Design the rear leg of a 1.2 kg quadcopter. It plugs into the underside of a round motor pod and also houses a radio antenna.

Datum: the motor's axis at the pod's lower rim; x toward the aircraft, z up, mm.
- Pod bore 27.7, cut away 23.9 wide under a face that slopes from x 11.3, z 5.7 to x 14.8 at the rim. Two posts, 4.8 diameter, at y ±8.8, end at z 5.5 and take 2.2 × 16 screws from below. Motor screw heads begin at z 10.5.
- A light and cap cover the pod's mouth as far as x 3.5 at the rim and x 9.5 at z −7.
- Air and wires must pass into the pod.
- Ground at z −96; the foot stands between x 60 and 80, on a glued rubber pad, 4 × 14 × 2.
- Touchdown: 50 N upward.
- The antenna board, 62 × 8 × 0.8, sits low in the leg; its 1.1 lead runs up into the pod.
- Outdoor use; 300 a year.

An antenna inside rules out metal and carbon, and a long slanting lead hole is awkward to mould. Sintered PA12 does both at 300 a year.

The leg is 23.5 mm wide and slants at about 32°. It is 7.9 mm thick at the pod and 6 mm at the foot. Touchdown bends it with 50 N × 59 mm over a section modulus of 220 mm³, which is 13 MPa, under a third of the material's strength. Grooves 3.5 mm deep along both edges save mass and leave 1.3 mm rims where bending works hardest.

The head fills half the pod's bore. Two ears take the screws. Above them a forked tenon rises to z 10 and leans on the posts, so the screws don't carry the bending alone. A 12 mm opening between the ears passes air, and the fork's 5 mm gap passes wires.

The antenna slides in from the sole, and the pad then covers its slot, standing 0.4 mm proud.

The part in build123d (millimetres):

```python
"""Rear leg. Its origin lies on the motor's axis at the pod's upper rim, 33 mm above the brief's datum."""

from math import atan2, degrees, hypot
from typing import NamedTuple
from build123d import *

ADD = Mode.ADD
CUT = Mode.SUBTRACT
LEFT, RIGHT = 1, -1
SIDES = (LEFT, RIGHT)


class Arm(NamedTuple):
    hinge: tuple  # x, y of the left hinge
    rotor: tuple  # x, y of the left rotor
    level: float  # height of the arm's middle
    hand: int  # the side whose arm folds anticlockwise
    skew: float  # the leg's heading against the arm's
    foot: tuple  # the foot's two edges, from the rotor's axis
    knee: tuple  # the leg's two faces at the height of the pod's lower rim


REAR = Arm((-75, 39), (-151, 156), 111, RIGHT, 2, (66, 73), (5.5, 14.8))
POD_RISE = 18  # the pod's upper rim above the arm's middle
GAP = 0.2  # between printed pieces
POD_D, POD_H, POD_WALL = 30.5, 33, 1.4
LEG_SCREWS, POST_R = [(0, 8.8), (0, -8.8)], 2.4  # they hold cap, light board and leg to two posts in the pod
LEG_W, GROOVE_DEPTH, GROOVE_RIM = 23.5, 3.5, 1.3
EAR_TOP, EAR_GAP, TENON_TOP, TENON_GAP = -27.5, 12, -23, 5  # the leg's head inside the pod
PAD, PAD_T, PAD_PROUD = (4, 14), 2, 0.4
ANTENNA = (62, 8)
ANTENNA_FEED = 34.4
THIN_BOARD = 0.8
CLEAR = 2.4


def block(x, y, z, mode=ADD):
    """A box between the limits given."""
    with Locations((sum(x) / 2, sum(y) / 2, sum(z) / 2)):
        Box(abs(x[1] - x[0]), abs(y[1] - y[0]), abs(z[1] - z[0]), mode=mode)


def rods(d, z, places=((0, 0),), mode=ADD):
    """Upright cylinders between two heights: bosses, or holes."""
    with Locations(*[(x, y, sum(z) / 2) for x, y in places]):
        Cylinder(d / 2, abs(z[1] - z[0]), mode=mode)


def prism(points, span, plane=Plane.XY, mode=ADD, radius=0):
    """A polygon, with round corners if a radius is given, drawn out along the plane's normal."""
    with BuildSketch(plane.offset(min(span))) as outline:
        Polygon(*anticlockwise(points), align=None)
        if radius:
            fillet(outline.vertices(), radius)
    extrude(outline.sketch, abs(span[1] - span[0]), dir=plane.z_dir, mode=mode)


def anticlockwise(points):
    points = list(points)
    return points if sum(a[0] * b[1] - a[1] * b[0] for a, b in zip(points, points[1:] + points[:1])) > 0 else points[::-1]


def on_side(points, side):
    return [(x, side * y) for x, y in points]


def both_sides(half):
    return [*half, *on_side(half[::-1], RIGHT)]


def centred(size):
    return -size / 2, size / 2


def leg_face(arm, face, z):
    """How far the leg's lower (0) or upper (1) face lies from the rotor's axis at a height z, measured from the pod's upper rim."""
    floor = -arm.level - POD_RISE
    return arm.foot[face] + (arm.knee[face] - arm.foot[face]) * (z - floor) / (-POD_H - floor)


def leg_axis(arm):
    """At the middle of the foot, with z up along the leg."""
    floor = -arm.level - POD_RISE
    return Pos(sum(arm.foot) / 2, 0, floor) * Rot(0, degrees(atan2(sum(arm.knee) / 2 - sum(arm.foot) / 2, -POD_H - floor)), 0)


arm = REAR

floor, groove_top, heel = -arm.level - POD_RISE, -POD_H - 0.5, arm.knee[0]
sole, plug = floor + PAD_PROUD, POD_D - 2 * (POD_WALL + GAP)
with BuildPart() as part:
    # The head that fills the pod: two ears for the screws, and a forked tenon that leans on their posts
    rods(plug, (-POD_H, TENON_TOP))
    block((-plug, -POST_R - GAP), centred(plug), (-POD_H, TENON_TOP), CUT)
    block((-plug, POST_R + 0.1), centred(plug), (EAR_TOP, TENON_TOP), CUT)
    block((0, plug), centred(TENON_GAP), (EAR_TOP, TENON_TOP), CUT)
    prism(both_sides([(-plug, EAR_GAP / 2), (heel, EAR_GAP / 2)]), (-POD_H, TENON_TOP), mode=CUT, radius=3)
    rods(CLEAR, (-POD_H, EAR_TOP), LEG_SCREWS, CUT)
    prism([*[(leg_face(arm, f, z), z) for f, z in ((0, -POD_H), (0, sole), (1, sole), (1, EAR_TOP))], (heel, EAR_TOP)], centred(LEG_W), Plane.XZ)
    slope = hypot(1, (arm.foot[1] - arm.knee[1]) / (-POD_H - floor))
    groove = [(leg_face(arm, f, z) + (1 - 2 * f) * GROOVE_RIM * slope, z) for f, z in ((0, sole + 2.6), (1, sole + 2.6), (1, groove_top), (0, groove_top))]
    for side in SIDES:
        prism(groove, (side * (LEG_W / 2 - GROOVE_DEPTH), side * LEG_W), Plane.XZ, CUT)
    # The foot pad's recess
    with Locations((sum(arm.foot) / 2 - 0.8, 0)):
        block(centred(PAD[0] + 0.1), centred(PAD[1] + 0.1), (floor, floor + PAD_T), CUT)
    if arm is REAR:  # the antenna's slot and its lead's way
        with Locations(leg_axis(arm)):
            block(centred(THIN_BOARD + 0.4), centred(ANTENNA[1] + 0.4), (0, ANTENNA_FEED + ANTENNA[0] / 2), CUT)
            rods(3.4, (0, 122), mode=CUT)

result = part.part
```
